In the shoulder joint of a baggage robot's arm, a hollow shaft links motor, brake and strain-wave reducer. Along the axis, with zero on the reducer's fixed face and plus toward its output, it meets: the reducer's wave generator from 30 to 43, and a brake wheel from −73 to −82, both with 19 mm bores flattened at 8.7 from the axis; a 6804 bearing (20 × 32 × 7) from −6 to 1, which locates it; a second from −67 to −60, whose outer ring slides; a 20 mm seal lip between 3 and 8; a magnet rotor of bore 30 from −55 to −11; and an encoder ring of bore 19 from −82 to −88. Wave generator, brake wheel and encoder ring are held on the shaft by retaining compound. A retaining ring of 28 bore lies from −9 to −6. A 12 mm cable tube passes through and turns separately, in a bush of 14 outside at the rear. Expect 5.2 N m, 810 rpm and 330 N of thrust either way. 40 a year.

Thrust both ways on one bearing sets the front end. The inner ring sits between a 23.5 mm shoulder at −6 and a standard 20 × 1.2 circlip, whose groove keeps its loaded flank against the clip. The rear bearing only has a shoulder in front of it, so the shaft can grow with heat.

I turn the shaft from C45 bar, 131 long, and grind the 20 mm journals; the seal lip runs on the front one. That journal's front edge, at 30, is broken by 0.2, like the rear journal's, because a sharp step 0.5 high can cut the lip as the seal goes on. The break leaves 0.3 of the step for the wave generator to bear on, so the seal is also fitted over a thin sleeve. The 14 bore, drilled from both ends, takes the bush and clears the cable tube. It leaves 2.5 mm of wall under the circlip groove.

The magnet rotor slides on from the rear over a 29.95 seat, stops on a 33 collar and is glued. The collar begins 0.5 behind the retaining ring. Both ends step down to 18.95, so the bearings slide over them freely, and each has one milled flat to carry torque. The step at 30 takes the wave generator's thrust toward the motor; the other way its glue does, with 0.5 N/mm² on some 670 mm². Under a flat the wall is still 1.7.

The part in CadQuery (millimetres):

```python
"""Shoulder rotor shaft."""

import cadquery as cq

LEAD_IN = 0.5
SLIP = 0.05
K5 = 0.006
SHOULDER = {"height": 51, "stack": 42, "room": 0}
SHIELD_T = 3
SHIELD_SPIGOT = 3
REAR_WALL = 12
OUTPUT_T = 7
WINDING_L = 5
STACK_Z = -12
ROTOR_BORE = 30
SHAFT_D = 20
SHAFT_BORE = 14
SHAFT_END_D = 19
SHAFT_SHOULDER = 24
SHAFT_COLLAR = 33
SHAFT_FLAT = 8.7
WAVE_T = 13
BEARING_Z = -SHIELD_T - SHIELD_SPIGOT
RETAINER_T = 3
CIRCLIP_T, CIRCLIP_GROOVE_D, CIRCLIP_GROOVE_W = 1.2, 19, 1.3  # DIN 471, 20 x 1.2
SHAFT_TAIL = 16
BEARINGS = {"6804": (20, 32, 7, 23.8)}
CIRCLIP_Z = BEARING_Z + BEARINGS["6804"][2]
CIRCLIP_GROOVE = (CIRCLIP_Z + CIRCLIP_T - CIRCLIP_GROOVE_W, CIRCLIP_Z + CIRCLIP_T)  # its loaded flank lies on the clip


def flat_on(shaft, r, z0, z1):
    """Cuts a flat on the +x side of a shaft."""
    waste = cq.Workplane("XY").box(r, 2 * r, abs(z1 - z0), centered=(False, True, True))
    return shaft.cut(waste.translate((r, 0, (z0 + z1) / 2)))


def section(*corners):
    """The half section of a round piece from (diameter, z) corners; a third number chamfers that corner."""
    points, spots = [], [cq.Vector(c[0] / 2, c[1]) for c in corners]
    for k, (corner, here) in enumerate(zip(corners, spots)):
        beside = (spots[k - 1], spots[(k + 1) % len(spots)])
        points += [here + (other - here).normalized() * corner[2] for other in beside] if len(corner) > 2 else [here]
    return cq.Workplane("XZ").polyline(points).close()


def floor_z(joint):
    """The floor of the motor's room, where its rear bearing begins."""
    return STACK_Z - joint["stack"] - WINDING_L - 1 - joint["room"]


def back_z(joint):
    """The back of the motor housing, which carries brake and board."""
    return floor_z(joint) - REAR_WALL


def wave_z(joint):
    return joint["height"] - OUTPUT_T - 1 - WAVE_T


def shaft_rear_z(joint):
    return back_z(joint) - SHAFT_TAIL


joint = SHOULDER

floor, front, rear = floor_z(joint), wave_z(joint) + WAVE_T, shaft_rear_z(joint)
end, journal, seat, neck = SHAFT_END_D - SLIP, SHAFT_D + K5, ROTOR_BORE - SLIP, BEARING_Z - RETAINER_T - 0.5
rotor, past = STACK_Z + 1, back_z(joint) - 1

shaft = section(
    (SHAFT_BORE, front), (end, front, LEAD_IN), (end, wave_z(joint)), (journal, wave_z(joint), 0.2),
    (journal, BEARING_Z), (SHAFT_SHOULDER - 0.5, BEARING_Z),
    (SHAFT_SHOULDER - 0.5, neck), (SHAFT_COLLAR, neck, LEAD_IN), (SHAFT_COLLAR, rotor),
    (seat, rotor), (seat, rotor - joint["stack"] - 2, LEAD_IN),
    (SHAFT_SHOULDER - 0.5, rotor - joint["stack"] - 2), (SHAFT_SHOULDER - 0.5, floor),
    (journal, floor), (journal, past, 0.2), (end, past),
    (end, rear, LEAD_IN), (SHAFT_BORE, rear),
).revolve(360, (0, 0, 0), (0, 1, 0))

groove = section(
    *[(CIRCLIP_GROOVE_D, z) for z in CIRCLIP_GROOVE],
    *[(SHAFT_SHOULDER, z) for z in CIRCLIP_GROOVE[::-1]],
).revolve(360, (0, 0, 0), (0, 1, 0))
shaft = shaft.cut(groove)

shaft = flat_on(shaft, SHAFT_FLAT - SLIP / 2, wave_z(joint), front)
shaft = flat_on(shaft, SHAFT_FLAT - SLIP / 2, rear, past)

result = shaft
```
